- Closes a bay in the underside of a drone's wing, and carries the two motor controllers that live in it.
- Datum: centre of the bay.
- Seat: a flat recess 72.8 x 80.8 mm in a thin printed wing, the long side spanwise. It is 1.2 mm deep at the middle and up to 0.4 mm shallower at its front and rear edges, where the skin curves away. Behind it the wing has two openings of 28 x 74 mm, side by side 30 mm apart between centres; each narrows to 8 mm over the last 10 mm at its inboard end. Four bosses for 2.2 mm tapping screws stand on a 65 x 60 mm pattern.
- Controllers: 25 x 50 x 8 mm, 26 g each, side by side 30 mm apart, held by double-sided tape. Each has its heat plate on the taped face.
- Each controller may pass 30 A, and needs the air that flows under the wing. Air also enters the bay from the fuselage and must get out.
- Inertia: 6 g on landing, 1.5 N per controller.
- Left and right wings have mirrored bays; 80 a year for both.

The controllers' heat has to leave through the face that is taped down, so the plate is opened under each one. A 15 x 36 mm window puts the heat plate in the slipstream. The border that remains, 25 x 50 - 15 x 36 = 710 mm², is ample for tape that holds 1.5 N.

I laser-cut the plate from 1 mm aluminium and tumble it to take off the burrs. Metal also spreads heat from the taped border, which a plastic lid would not. At 72 x 80 mm it lies in the recess with 0.4 mm round it. It is sunk 0.2 mm at the middle, and its front and rear edges stand up to 0.2 mm proud of the curved skin, which does no harm here.

Six slots of 11 x 3 mm lie beyond the controllers' ends, and five of them let the bay's air out. The middle one at the inboard end lies against the wing where its openings narrow, and is almost shut. Windows, slots and the four 2.5 mm screw holes are symmetric about both centre lines, so one flat part serves either wing.

CAD program (CadQuery, mm):

```python
"""Controller cover."""

import cadquery as cq

ESC_COVER = (72, 80)
ESC_SCREWS = (65, 60)
ESC_COVER_T = 1
ESC, ESC_PITCH = (25, 50, 8), 30


def make_controller_cover():
    """Carries two speed controllers and cools them in the slipstream"""
    cover = (
        cq.Workplane("XY")
        .box(*ESC_COVER, ESC_COVER_T, centered=(True, True, False))
        .edges("|Z")
        .fillet(2)
        .faces(">Z")
        .workplane(origin=(0, 0, 0))
        .rarray(*ESC_SCREWS, 2, 2)
        .hole(2 * 1.25)
        .rarray(16, ESC[1] + 11, 3, 2)
        .slot2D(11, 3)
        .cutThruAll()
    )
    windows = (  # each controller's heat plate lies open to the air
        cq.Workplane("XY")
        .rarray(ESC_PITCH, 1, 2, 1)
        .rect(ESC[0] - 10, ESC[1] - 14)
        .extrude(ESC_COVER_T)
        .edges("|Z")
        .fillet(3)
    )
    return cover.cut(windows)


result = make_controller_cover()
```
